On the centre plane of a small aluminium workboat, a piece must tie the stern tube to the hull's bottom just ahead of the propeller. Measured in mm forward from the transom (x) and up from the keel's sole (z), the inside of the bottom plates runs at z = 560 − 0.226x, and their inner edges stand 20.3 apart. The stern tube is 50 across. Its axis passes x 540, z 245 and rises 8 degrees forward, and its aft end is at x 590. A vertical rudder tube, 60 across, stands at x 250 with its foot at z 478. The propeller, 300 across, turns about x 540, z 245 and loads the tube sideways with about 300 N. The plates and both tubes are aluminium and the propeller is bronze. The piece lives in sea water, where zinc anodes on the keel guard the aluminium. 24 are needed a year.

Everything that this piece is welded to is aluminium, so it is a flat 5052 plate, laser cut and welded in. The gap between the bottom plates sets its thickness at 20 mm, with 0.15 a side for fitting.

It starts at the rudder tube and ends about 740 mm further forward, where the rising stern tube meets the bottom. Between them it fills the wedge over the tube, so the tube is held along its top and not only where it passes the plating. Its edge stands 12 mm above the plates' inside and, aft of the wedge, 12 mm below it. Outside, that leaves about 8 mm proud of the 4 mm plating for a fillet weld.

The deep part begins 25 mm ahead of the tube's aft end and so stays clear of the propeller. Over the blades only the shallow lip runs on, about 36 mm from their tips.

CAD program (build123d, mm):

```python
"""Skeg plate. Drawn lying flat: x runs forward from the transom, y is the height above the keel's sole (the brief's z), and z is the thickness."""

import math
from functools import cache
from build123d import *

SKIN = 4
ROOT_GAP = 0.15
BAR_T = 20
BAR_INSIDE = 12
BAR_OUTSIDE = 12
BOTTOM = (5, (0, 150, 568), (1580, 212, 217, -6, 6300), (2980, 199, 177, -30, 6900), (3820, 115, 187, -16, 4300), (4350, 21, 307))
STRINGER_Z = 700
SAIL_X = 2740
PROP_X = 540
PROP_Z = 245
SHAFT_RAKE = 8
STERN_TUBE_D = 50
STERN_TUBE_ENDS = (50, 730)
RUDDER_X = 250
RUDDER_TUBE_D = 60


def outline(*runs):
    """A flat face: a run of two points or one is straight, a longer run is a fair curve, and straights join the runs."""
    runs = [[Vector(*p) for p in run] for run in runs]
    edges = []
    for run, after in zip(runs, runs[1:] + runs[:1]):
        if len(run) > 1:
            edges.append(Edge.make_spline(run) if len(run) > 2 else Edge.make_line(*run))
        if (after[0] - run[-1]).length > 1e-6:
            edges.append(Edge.make_line(run[-1], after[0]))
    face = Face(Wire(edges))
    return face if face.normal_at().Z > 0 else -face


def steps(a, b, count):
    return [a + (b - a) * k / count for k in range(count + 1)]


def solve(error, low, high):
    rising = error(high) > error(low)
    for _ in range(40):
        middle = (low + high) / 2
        low, high = (low, middle) if (error(middle) > 0) == rising else (middle, high)
    return middle


SEAM_Y = BAR_T / 2 + ROOT_GAP


@cache
def rolls(plate):
    """Each roll of a plate: the plane in which it starts (y along the roll, z inboard), its angle and its outside radius."""
    tilt, *rows = plate
    points = [Vector(row[:3]) for row in rows]
    ways = [(b - a).normalized() for a, b in zip(points, points[1:])]
    line, found = Vector(0, 1, 0).rotate(Axis.X, tilt), []
    for corner, before, after, (*_, skew, radius) in zip(points[1:], ways, ways[1:], rows[1:]):
        inward = before.cross(line).normalized()
        line = inward.cross(before) * math.cos(math.radians(skew)) + before * math.sin(math.radians(skew))
        onward, angle = line.cross(inward), math.radians(inward.get_angle(after.cross(line)))
        found.append((Plane(corner - onward * radius * math.tan(angle / 2), onward, inward), angle, radius))
    return found


def plating(plate, depth=0.0, reach=(0, 0, 0)):
    """The surface that lies depth inside a plate's outside; with reach, the one from which a square edge that long clears it."""
    def surface(point):
        for start, angle, radius in rolls(plate):
            along, inward = ((point - start.origin).dot(way) for way in (start.x_dir, start.z_dir))
            turn = min(max(math.atan2(along, radius - inward), 0), angle)
            if turn < angle:
                break
        out = start.x_dir * math.sin(turn) - start.z_dir * math.cos(turn)
        return along * math.sin(turn) + (radius - inward) * math.cos(turn) - radius + depth + max(out.dot(Vector(reach)), 0), out

    return surface


def flat(origin, normal):
    origin, normal = Vector(origin), Vector(normal).normalized()
    return lambda point: ((point - origin).dot(normal), normal)


def station(x):
    return flat((x, 0, 0), (1, 0, 0))


def buttock(y):
    return flat((0, y, 0), (0, 1, 0))


def meet(*surfaces):
    """The point that three surfaces share."""
    point, step = Vector(SAIL_X, 0, STRINGER_Z), Vector(1, 0, 0)
    while step.length > 1e-6:
        (a, u), (b, v), (c, w) = (surface(point) for surface in surfaces)
        step = (v.cross(w) * a + w.cross(u) * b + u.cross(v) * c) / u.dot(v.cross(w))
        point -= step
    return point


def keel_height(x):
    return meet(plating(BOTTOM, SKIN), station(x), buttock(SEAM_Y)).Z


SHAFT_WAY = Vector(math.cos(math.radians(SHAFT_RAKE)), 0, math.sin(math.radians(SHAFT_RAKE)))
SHAFT_PLANE = Plane((PROP_X, 0, PROP_Z), x_dir=(0, 1, 0), z_dir=SHAFT_WAY)


def on_shaft(along, right=0.0, up=0.0):
    return SHAFT_PLANE.location * Pos(right, up, along)


def beside_shaft(along, up):
    """(x, z) of a point on the centre plane."""
    point = on_shaft(along, 0, up).position
    return point.X, point.Z


def keel_run(start, end, lift, count=12):
    return [(x, keel_height(x) + lift) for x in steps(start, end, count)]


over, start = STERN_TUBE_D / 2 + ROOT_GAP, RUDDER_X + RUDDER_TUBE_D / 2 + ROOT_GAP
tip = solve(lambda u: keel_height(beside_shaft(u, over)[0]) + BAR_INSIDE - 4 - beside_shaft(u, over)[1], 200, 900)
heel, point = beside_shaft(STERN_TUBE_ENDS[0] + 25, over), beside_shaft(tip, over)
face = outline(keel_run(start, point[0], BAR_INSIDE), [point, heel], keel_run(heel[0] + 40, start, -BAR_OUTSIDE, 6))
with BuildPart() as skeg:
    extrude(face, amount=BAR_T)

result = skeg.part
```
